- Round plate on top of a lift column. It carries a turntable's bearing ring and the turntable's gearmotor.
- Datum: column axis, underside at z = 0.
- Column below: 116 mm face, 78 mm spigot 4 mm high, six M6 threads on a 97 mm circle, the first at 10°.
- Bearing ring on top: 165 mm outside, base at z = 17. Its outer race is held by ten M5 screws on 148 mm, the first at 0°. The inner race, up to 122 mm, must turn freely.
- Gearmotor from below: 60 mm body, 40 mm pilot, four M5 threads on 52 mm, the first at 265° about its own axis. Its axis is 116 mm out at 220°, its mounting face at z = 10.
- Sheet guard round the rim: 297 mm inside, M4 screws at z = 6, at -68°, -60°, 112° and 120°.
- Load: 300 kg with a 560 N m overturning moment.
- 300 a year.

Everything here is bores and seats that must agree, on a part that is lifted with the load. So it is a 20 mm disc of 6061, milled on both faces.

The disc is 296.6 mm across, just inside the guard. On top, a 165.1 mm seat, 3 mm deep, centres the ring. A further 1 mm relief, 134 mm wide, frees the inner race. The column's screws are counterbored below that relief, so their heads stay clear of it.

The ring's M5 threads run through the remaining 17 mm. The moment pulls the worst screw with 4 x 560/(10 x 0.148) = 1.5 kN, which the thread length in aluminium takes.

From below, a 61 mm pocket, 10 mm deep, takes the gearmotor's body, and a 40 mm bore centres it. The pocket leaves only 1.8 mm of wall at the rim. The guard's threads sit well away from it.

CAD program (FreeCAD, mm):

```python
"""Head."""

import math
import FreeCAD as App
import Part
from FreeCAD import Vector


def polar(r, angle, about=(0, 0)):
    return about[0] + r * math.cos(math.radians(angle)), about[1] + r * math.sin(math.radians(angle))


def circle_of(d, count, first=0, about=(0, 0)):
    return [polar(d / 2, first + k * 360 / count, about) for k in range(count)]


PITCH = {3: 0.5, 4: 0.7, 5: 0.8, 6: 1, 8: 1.25, 10: 1.5}
CLEAR = {3: 3.4, 4: 4.5, 5: 5.5, 6: 6.6, 8: 9}
SINK = {5: (10, 5.5), 6: (11, 6.5), 8: (14, 8.5)}
LEAD_IN = 0.5
SKIN = 1.5
GUARD_D = 300
GUARD_SEAM = -64
SERVO = 60
MODULE = 2
PINION_TEETH = 20
DECK_TEETH = 96
TURN_ANGLE = 220
TURN_R = MODULE * (DECK_TEETH + PINION_TEETH) / 2
TURN_AT = polar(TURN_R, TURN_ANGLE)
HEAD_Z, HEAD_T, HEAD_POCKET, HEAD_D = 222, 20, 10, GUARD_D - 2 * SKIN - 0.4
COLUMN_PILOT = 78
COLUMN_BOLTS = circle_of(97, 6, 10)
RING_D = 165
RING_OUTER_HOLES = circle_of(148, 10)
RING_SEAT, RING_RELIEF_D, RING_RELIEF = 3, 134, 1
PLANET_PILOT = 40
PLANET_PCD = 52
GUARD_SCREW_Z = 228
GUARD_SCREWS = [GUARD_SEAM + half + side for half in (0, 180) for side in (-4, 4)]
UP = Vector(0, 0, 1)
DOWN = Vector(0, 0, -1)
OVER = 1  # how far a drill starts outside the mouth of its hole


def on_top(points, z):
    return [(Vector(x, y, z), UP) for x, y in points]


def beneath(points, z):
    return [(Vector(x, y, z), DOWN) for x, y in points]


def drill(places, d, depth, point=False):
    """Holes that go in against each place's z."""
    tools = [Part.makeCylinder(d / 2, depth + OVER, at + z * OVER, z * -1) for at, z in places]
    if point:
        tip = d / 2 / math.tan(math.radians(59))
        tools += [Part.makeCone(d / 2, 0, tip, at - z * depth, z * -1) for at, z in places]
    return tools


def tap(places, size, depth):
    """Blind threads, drilled three pitches deeper."""
    return (drill(places, size, depth)
            + drill(places, round(size - PITCH[size], 1), depth + 3 * PITCH[size], point=True))


def sunk(places, size, depth):
    return drill(places, CLEAR[size], depth) + drill(places, *SINK[size])


def countersink(places, d, big):
    return [Part.makeCone(big / 2, d / 2, (big - d) / 2, at, z * -1) for at, z in places]


def seat(places, d, depth):
    """A bore that fits, with its lead-in."""
    return drill(places, d, depth) + countersink(places, d, d + 2 * LEAD_IN)


TURN_REDUCER_HOLES = circle_of(PLANET_PCD, 4, 45 + TURN_ANGLE, TURN_AT)
HEAD_RIM_TAPS = [(Vector(*polar(HEAD_D / 2, a), GUARD_SCREW_Z - HEAD_Z), Vector(*polar(1, a), 0))
                 for a in GUARD_SCREWS]

floor = HEAD_T - RING_SEAT
holes = seat(on_top([(0, 0)], HEAD_T), RING_D + 0.1, RING_SEAT)
holes += drill(on_top([(0, 0)], floor), RING_RELIEF_D, RING_RELIEF)  # frees the inner ring
holes += drill(on_top([(0, 0)], floor), COLUMN_PILOT, floor)
holes += sunk(on_top(COLUMN_BOLTS, floor - RING_RELIEF), 6, floor)
holes += drill(on_top(RING_OUTER_HOLES, floor), 5, floor)
holes += drill(beneath([TURN_AT], 0), SERVO + 1, HEAD_POCKET)
holes += seat(beneath([TURN_AT], HEAD_POCKET), PLANET_PILOT, HEAD_T)
holes += drill(on_top(TURN_REDUCER_HOLES, HEAD_T), CLEAR[5], HEAD_T)
holes += tap(HEAD_RIM_TAPS, 4, 10)

part = Part.makeCylinder(HEAD_D / 2, HEAD_T)
for hole in holes:
    part = part.cut(hole)

result = part
Part.show(result)
```
